- Hollow motor shaft of a robot joint. Datum: z along the axis; the front end is at z -40.
- Wave generator: bore 23 mm, z -40 to -26, with a 2 × 2 × 6 mm key.
- Seal, 25 mm, at z -25 to -21. Ball bearings, 25 × 37 × 7 mm, at z -20 to -13 and 26.5 to 33.5.
- Rotor ring: bore 30 mm, z -9 to 23, bonded.
- Brake clutch from z 36.6: loose rings on 24 mm, two of them driven by tongues 2.8 mm wide that reach 1.1 mm inward. A spring presses them toward the front with 730 N, and is braced on a 24 × 1.2 mm circlip, whose far side is at z 44.
- Encoder ring on 24 mm, z 44 to 46.5.
- An 18 mm cable tube, which turns slowly with the joint's output, passes through; a bush, 18 × 20 × 6 mm, guides it at the rear.
- 4.4 N m, 2,000 rpm; 1,000 a year.

Parts slide on from both ends, so the diameters fall from the middle: a 34 mm flange that stops the rotor on its 30 mm seat, then 25 mm for seal and bearings, then 23 mm in front and 24 mm behind. Collars of 27.5 mm touch only the bearings' inner rings.

I turn it from C45 steel. The seats for wave generator, seal and bearings are ground afterwards, because they decide how true the gear runs.

Turned and ground alone, the seal's seat would be too soft: the lip rubs at π × 25 × 2,000 / 60,000 = 2.6 m/s and needs at least 45 HRC, but untreated C45 has only about 200 HB, and the lip would wear a groove and leak. So I have z -25 to -21 induction hardened to at least 45 HRC, about 1 mm deep in the 3 mm wall, before it is ground; the grinding then also takes off what the heat has distorted there.

The 19 mm bore leaves 0.5 mm round the cable tube, and opens to 20 mm for the bush. That makes the wall thin: 2 mm at the nose, and 0.8 mm under the key. Torque is small, though: 4,400 × 11.5 / 14,680 = 3.4 MPa in the nose. The key slot is 1.2 mm deep.

At the rear, one 3 mm slot, open at the end, drives both clutch rings. The circlip's groove is 22.9 mm across. Between its bottom and the bush seat 1.45 mm remains, less at the slot, and this is the spot to watch.

CAD program (CadQuery, mm):

```python
"""Large motor shaft."""

import cadquery as cq

BOARD_SIDE = 1
STAR_T, FRICTION_T, TONGUE_SLOT = 2, 1.5, 3  # the brake's slip clutch
KEY = 2
KEY_L = 6
KEY_SUNK = 1.2
SEAL_LAND = 1
TUBE_BUSH_L = 6

# z runs from the output toward the cap, and is 0 on the axis of the side port, which points along +x.
front, roller, case, wave = 81, 22, 34, 14
tube, bearing, seal, stator = (18, 15), (25, 37, 7), (32, 4), (115, 74, 38)
rotor_bore = 30
spring, clip = (0.8, 1.2, 730), (22.9, 1.2)

case_z = roller - front
bulkhead_z = case_z + case
floor_z = bulkhead_z + seal[1] + SEAL_LAND + bearing[2]
stator_z = floor_z + 1
shield_z = stator_z + stator[2] + 2
deck_z = shield_z + bearing[2] + 1
shaft_z = bulkhead_z - 1 - wave
nose = bearing[0] - 2  # the shaft's front end, for the wave generator
tail = bearing[0] - 1  # its rear end, for the brake's clutch and the encoder ring
clip_z = deck_z + 8  # the flank on which the clutch's circlip bears
spring_z = clip_z - clip[1] - spring[1]
clutch_z = spring_z - 2 * FRICTION_T - STAR_T
shaft_end = clip_z + 2.5


def turned_shaft(stock=0):
    """Stock is left on the seats for bearings, seal and wave generator, which are ground to k5. The seal's seat is first induction hardened to at least 45 HRC."""
    seat_r = (bearing[0] + 0.01 + stock) / 2
    nose_r = (nose + 0.01 + stock) / 2
    collar_r = (bearing[0] + 2.5) / 2
    bore_r = (tube[0] + 1) / 2
    bush_r = bore_r + 0.5
    flange_r = (rotor_bore + 4) / 2
    rotor_r = (rotor_bore - 0.05) / 2
    tail_r = tail / 2
    shoulder, groove, bush = shaft_z + wave, clip_z - clip[1] - 0.1, shaft_end - TUBE_BUSH_L
    nose_c, seat_c = 0.5 + stock / 2, 0.3 + stock / 2
    return (
        cq.Workplane("XZ")
        .polyline([
            (bore_r, shaft_z + 0.3), (bore_r + 0.3, shaft_z),
            (nose_r - nose_c, shaft_z), (nose_r, shaft_z + nose_c), (nose_r, shoulder),
            (seat_r - seat_c, shoulder), (seat_r, shoulder + seat_c), (seat_r, floor_z),
            (collar_r, floor_z), (collar_r, stator_z),
            (flange_r, stator_z), (flange_r, stator_z + 3), (rotor_r, stator_z + 3),
            (rotor_r, shield_z - 4), (collar_r, shield_z - 2.5), (collar_r, shield_z - 1.5), (seat_r, shield_z - 1.5),
            (seat_r, clutch_z), (tail_r, clutch_z),
            (tail_r, groove), (clip[0] / 2, groove), (clip[0] / 2, clip_z), (tail_r, clip_z),  # DIN 471 groove
            (tail_r, shaft_end - 0.5), (tail_r - 0.5, shaft_end),
            (bush_r + 0.3, shaft_end), (bush_r, shaft_end - 0.3), (bush_r, bush), (bore_r, bush),
        ])
        .close()
        .revolve(360, (0, 0), (0, 1))
    )


def make_motor_shaft():
    key = (  # DIN 6885 A
        cq.Workplane("YZ")
        .workplane(offset=nose / 2 - KEY_SUNK)
        .center(0, shaft_z + wave / 2)
        .slot2D(KEY_L, KEY, 90)
        .extrude(KEY)
    )
    keyway = (  # keyway for the friction washers' tongues
        cq.Workplane("YZ")
        .workplane(offset=tail / 2 - KEY_SUNK)
        .center(0, shaft_end)
        .slot2D(2 * (shaft_end - clutch_z) + TONGUE_SLOT, TONGUE_SLOT, 90)
        .extrude(tail)
    )
    return turned_shaft().cut(key).cut(keyway)


result = make_motor_shaft()
```
